This part holds a servo motor's rear bearing and its encoder inside an aluminium housing. Distances run forward from the housing's rear face, and angles about the axis, anticlockwise as seen from behind, with 90 degrees up. The housing's bore is 57 H6 to a step at 9.8 mm. The rear cover's spigot fills the bore's first 4 mm and leaves 52.4 mm clear inside it. A 6000 bearing (26 mm outside, 8 wide) lies at 4.8 to 12.8 mm and must slide but not turn, with a wave washer in 1.5 mm behind it. It brings 150 N radially, part of it turning with the field, and 95 N axially. The encoder seats at 0 mm with an 18.99 mm collar, 2.5 mm long, and two M3 screws 22 mm from the axis at 0 and 180 degrees. Phase leads pass in a grommet for a 5 mm hole in a 3 mm wall, at radius 21 mm and 104 degrees. A 3 mm sensor cap passes at radius 20.5 mm and 80 degrees. The leads need a place for a 2.5 mm cable tie, and the frame an M3 earth point. Yearly need: 20,000.

I die-cast it in A380 aluminium, because it then grows with the housing and a shrink fit holds hot or cold. The rim is 57.06 mm, 0.022 to 0.060 mm tight. Rim, bearing seat and encoder register are turned in one chucking, so that they run true to each other.

The seat is bored to 26.02 mm, since the shrink fit closes it a little and the bearing still has to slide. A groove 2 mm wide and 28.6 mm across, at the bearing's middle, takes an O-ring that keeps the outer ring from creeping round.

A 3 mm web joins hub and rim and suits the grommet. Three bosses carry M3 threads, two for the encoder and one for the earth. The tie goes under a cast bridge with a 2 mm bar. A window through the web lets the die form the bridge's underside without a slide.

The model, in FreeCAD:

```python
"""Bearing shield."""

import FreeCAD as App
import Part
from FreeCAD import Vector
from math import cos, radians, sin, tan

FLANGE_T = 9
GLAND_W = 2
HOUSING_L = 112.8
HOUSING_END = FLANGE_T + HOUSING_L
REAR_BEARING, REAR_AT = (10, 26, 8), 109  # 6000, floating
WAVE_GAP = 1.5
TEETH = 9
LEAD_OFFSET = -16
SENSOR_R = 20.5
SENSOR_TOOTH = 3
PITCH = 360 / TEETH
SHIELD_D, SHIELD_SUNK, SHIELD_L, SHIELD_WALL, SHIELD_HUB, SHIELD_HUB_L = 57, 4.3, 5.5, 3, 32, 13.5
SHRINK, FLOAT = 0.06, 0.02  # on the shield's rim, H6/r6; in its bearing seat, F7, which the shrink fit closes a little
CREEP_GLAND = 28.6  # an O-ring in the seat lets the rear bearing slide, but not creep round
REGISTER_D = 19
BOSS_R, BOSS_D, BOSS_ANGLES = 22, 6.6, (0, 180, 30)  # two for the encoder, one for the earth
RIM_END = SHIELD_SUNK + SHIELD_L
GROMMET_HOLE = 5
GROMMET_R = 21
CAP_HOLE = 4.5  # in the shield, for the thermistor's cap
BRIDGE, BRIDGE_BAR, BRIDGE_R, BRIDGE_ANGLE, TIE_SLOT = (3.2, 8.4, 4), 2, 22.6, 134, 3.4  # cast on the shield, for a cable tie 2.5 wide


def polar(r, angle):
    return r * cos(radians(angle)), r * sin(radians(angle))


def outline(corners):
    """A closed wire from (point, radius) corners; a radius above 0 rounds its corner."""
    spans, edges = [], []
    for i, (p, r) in enumerate(corners):
        if not r:
            spans.append((p, p))
            continue
        back = (corners[i - 1][0] - p).normalize()
        ahead = (corners[(i + 1) % len(corners)][0] - p).normalize()
        angle = back.getAngle(ahead) / 2
        start, end = p + back * (r / tan(angle)), p + ahead * (r / tan(angle))
        middle = p + (back + ahead).normalize() * (r / sin(angle) - r)
        spans.append((start, middle, end))
    for i, span in enumerate(spans):
        if len(span) == 3:
            edges.append(Part.Arc(*span).toShape())
        edges.append(Part.LineSegment(span[-1], spans[(i + 1) % len(spans)][0]).toShape())
    return Part.Wire(edges)


def half(*corners):
    """Half a section to revolve, from (diameter, z) corners; a third number rounds its corner."""
    return Part.Face(outline([(Vector(d / 2, 0, z), r[0] if r else 0) for d, z, *r in corners]))


def drafted_block(length, width, radius, z, height, taper):
    """A rounded rectangle at z, drawn out by height and narrowing by the taper."""
    wires = []
    for rise in (0, height):
        inset = abs(rise) * tan(radians(taper))
        x, y = length / 2 - inset, width / 2 - inset
        wires.append(outline([(Vector(i * x, j * y, z + rise), radius - inset)
                              for i, j in ((1, 1), (-1, 1), (-1, -1), (1, -1))]))
    return Part.makeLoft(wires, True, True)


TOOTH_ANGLES = [k * PITCH for k in range(TEETH)]
LEAD_ANGLES, SENSOR_ANGLE = [a + LEAD_OFFSET for a in TOOTH_ANGLES[::3]], TOOTH_ANGLES[SENSOR_TOOTH - 1]
GROMMET_ANGLE = LEAD_ANGLES[1]
SHIELD_FLOOR = HOUSING_END - REAR_AT - REAR_BEARING[2] - WAVE_GAP
CREEP_Z = HOUSING_END - REAR_AT - REAR_BEARING[2] / 2
BRIDGE_PLACE = App.Placement(Vector(*polar(BRIDGE_R, -BRIDGE_ANGLE), 0), App.Rotation(Vector(0, 0, 1), -BRIDGE_ANGLE))


def bridge_window():
    """The die reaches through the web to form the underside of the tie bridge."""
    window = drafted_block(BRIDGE[0] + 1, TIE_SLOT, 0.5, SHIELD_SUNK - BRIDGE[2] + BRIDGE_BAR, SHIELD_L, -4)
    window.Placement = BRIDGE_PLACE
    return window


def shield_casting(stock=0):
    """The encoder's face is z = 0; Z points forward and Y down, so the brief's angles are negated. Stock lies on the faces that are turned."""
    rim, seat, floor, web = SHIELD_D + SHRINK, REAR_BEARING[1] + FLOAT, SHIELD_FLOOR + stock, SHIELD_SUNK + SHIELD_WALL
    section = half((REGISTER_D - 1.6 * stock, -stock), (SHIELD_HUB, -stock), (SHIELD_HUB + 0.6, SHIELD_SUNK, 0.8), (rim + 2 * stock, SHIELD_SUNK),
                   (rim + stock, RIM_END + stock), (SHIELD_D - 5, RIM_END + stock), (SHIELD_D - 5.4, web, 1), (SHIELD_HUB + 0.6, web, 1),
                   (SHIELD_HUB, SHIELD_HUB_L), (seat + 1, SHIELD_HUB_L), (seat - stock, SHIELD_HUB_L - 0.5), (seat - 3 * stock, floor),
                   (REGISTER_D - stock, floor))
    body = section.revolve(Vector(0, 0, 0), Vector(0, 0, 1), 360)
    bosses = [Part.makeCone(BOSS_D / 2, BOSS_D / 2 + 0.25, SHIELD_SUNK + stock, Vector(*polar(BOSS_R, -a), -stock))
              for a in BOSS_ANGLES]

    bridge = drafted_block(*BRIDGE[:2], 1, SHIELD_SUNK, -BRIDGE[2], 3)
    bottom = SHIELD_SUNK - BRIDGE[2]
    bridge = bridge.makeFillet(0.6, [e for e in bridge.Edges if abs(e.CenterOfMass.z - bottom) < 0.01])
    bridge.Placement = BRIDGE_PLACE

    body = body.multiFuse(bosses + [bridge]).removeSplitter()
    body = body.cut(bridge_window())
    for d, r, angle in ((GROMMET_HOLE, GROMMET_R, GROMMET_ANGLE), (CAP_HOLE, SENSOR_R, SENSOR_ANGLE)):
        body = body.cut(Part.makeCone(d / 2, d / 2 + 0.15, SHIELD_WALL, Vector(*polar(r, -angle), SHIELD_SUNK)))
    return body


part = shield_casting()
part = part.cut(Part.makeCylinder(CREEP_GLAND / 2, GLAND_W, Vector(0, 0, CREEP_Z - GLAND_W / 2)))
for a in BOSS_ANGLES:
    part = part.cut(Part.makeCylinder(1.5, SHIELD_HUB_L + 2, Vector(*polar(BOSS_R, -a), -1)))

result = part
Part.show(result)
```
